A servo's second gear turns directly above its motor, and its wheel must reach down past the bridge that carries its pin. Heights are from the shoulder of the pinion it is pressed on, negative downward.
- Spigot: 3.515 mm across, knurled and hard, from 0 to -2.75.
- Driving pinion: 12 teeth, module 0.3, 20 degrees, shift +0.4, from -6.35 to -3.8, on an axis 9.3 mm away. Reduction 4.17:1, backlash 0.06 mm.
- Fixed bridge on the wheel's axis: 7 mm across up to -4.7, then 4.4 mm up to -2.95.
- Another pinion, 6.3 mm across, turns above -3.7 on the driver's axis. A large wheel lies below -6.35.
- 0.11 N m at stall, about 540 rpm, greased.
- Yearly need: 50,000.

The teeth must run lower than the spigot, with the bridge in between, so the wheel becomes a cup. Its hollow is 7.8 mm wide, 0.4 mm clear of the bridge all round, and 3.05 mm deep. The 2.7 mm roof grips nearly the whole spigot through a 3.5 mm bore.

Standard centres give 62 - 12 = 50 teeth, with a shift of -0.4. The rim is 1.7 mm wide and lies wholly within the driver's face. Above it the cup narrows to 10 mm, which leaves over 1 mm to the pinion beside it.

The teeth carry 0.11 / 0.0075 = 15 N, under 100 MPa at the root. Brass would take that, but I choose 42CrMo4, tempered as sold, for wear and for a firm grip on the knurl. It is turned, with rim, hollow and bore cut in one holding so that they run true, and then hobbed.

The part in build123d (millimetres):

```python
"""Second wheel. z = 0 is the cup's open end, 5.75 below the pinion's shoulder, and z runs up toward that shoulder."""

from math import acos, cos, pi, radians, sin, tan
from build123d import *

DRAFT = 0.5
PRESSURE_ANGLE = 20
WHEEL_2 = (0.3, 50, -0.4, 0.06)
BREAK = 0.15
STEM_2 = (3.5, 2.75, 2.5)
FACE_2 = 1.7
CUP_D, CUP_BORE, CUP_H, CUP_TOP = 10, 7.8, 5.75, 2.7  # wheel 2 is a cup over the bridge
UP = (Align.CENTER, Align.CENTER, Align.MIN)
AXIS = [(0, 0)]


def round_feature(spots, d, start, end, mode=Mode.ADD, angle=DRAFT):
    """Pillars or holes, d across at the height start and narrowing toward end."""
    far = d / 2 - abs(end - start) * tan(radians(angle))
    with Locations(*[(x, y, min(start, end)) for x, y in spots]):
        if not angle:
            Cylinder(d / 2, abs(end - start), align=UP, mode=mode)
        else:
            Cone(*((d / 2, far) if end > start else (far, d / 2)), abs(end - start), align=UP, mode=mode)


def lead_in(spots, d, z, way, size=0.3):
    """A chamfer on the mouth of holes that go in from the height z, upward (1) or downward (-1)."""
    round_feature(spots, d + 2 * size, z, z + way * (size + 0.1), Mode.SUBTRACT, 45)


def tip_d(gear):
    module, teeth, shift = gear[:3]
    return module * (teeth + 2 + 2 * shift)


def cut_teeth(gear, start, end, root_r=0.0):
    """The gaps between involute teeth, with the first tooth on +x; each flank is drawn as one arc"""
    module, teeth, shift, backlash = gear
    pitch, tip, angle = module * teeth / 2, tip_d(gear) / 2, radians(PRESSURE_ANGLE)
    root, base = tip - 2.25 * module, pitch * cos(angle)
    involute = lambda r: tan(acos(min(base / r, 1))) - acos(min(base / r, 1))
    half_gap = lambda r: (module * (pi / 2 - 2 * shift * tan(angle)) + backlash) / (2 * pitch) + involute(r) - involute(pitch)
    at = lambda r, side: (r * cos(half_gap(r)), side * r * sin(half_gap(r)))
    foot, mouth = max(root, base), tip + 0.1 * module
    with BuildSketch(mode=Mode.PRIVATE) as gap:
        with BuildLine():
            Line(at(root, -1), at(root, 1))
            for side in (-1, 1):
                if foot > root:
                    Line(at(root, side), at(foot, side))
                ThreePointArc(at(foot, side), at((foot + mouth) / 2, side), at(mouth, side))
                Line(at(mouth, side), (tip + module, 0))
        make_face()
        if root_r:
            fillet(gap.vertices().group_by(Axis.X)[0], root_r)
    gaps = [Pos(0, 0, start) * spot * gap.face() for spot in PolarLocations(0, teeth, 180 / teeth)]
    extrude(gaps, amount=end - start, dir=(0, 0, 1), mode=Mode.SUBTRACT)


def turned(*corners):
    """A round body from its corners, each (diameter, height)."""
    revolve(Face(Wire.make_polygon([(d / 2, 0, z) for d, z in corners])), Axis.Z)


def rim(gear, start, end):
    """The corners of a gear blank's rim, chamfered so that the teeth slide into mesh."""
    d = tip_d(gear)
    return [(d - 2 * BREAK, start), (d, start + BREAK), (d, end - BREAK), (d - 2 * BREAK, end)]


def cup_outline():
    return [*rim(WHEEL_2, 0, FACE_2), (CUP_D, FACE_2), (CUP_D, CUP_H - 0.5), (CUP_D - 1, CUP_H)]


with BuildPart() as part:
    turned((0, 0), *cup_outline(), (0, CUP_H))
    round_feature(AXIS, CUP_BORE, 0, CUP_H - CUP_TOP, Mode.SUBTRACT, 0)
    round_feature(AXIS, STEM_2[0], 0, CUP_H, Mode.SUBTRACT, 0)
    lead_in(AXIS, STEM_2[0], CUP_H, -1, BREAK)
    cut_teeth(WHEEL_2, 0, FACE_2)

result = part.part
```
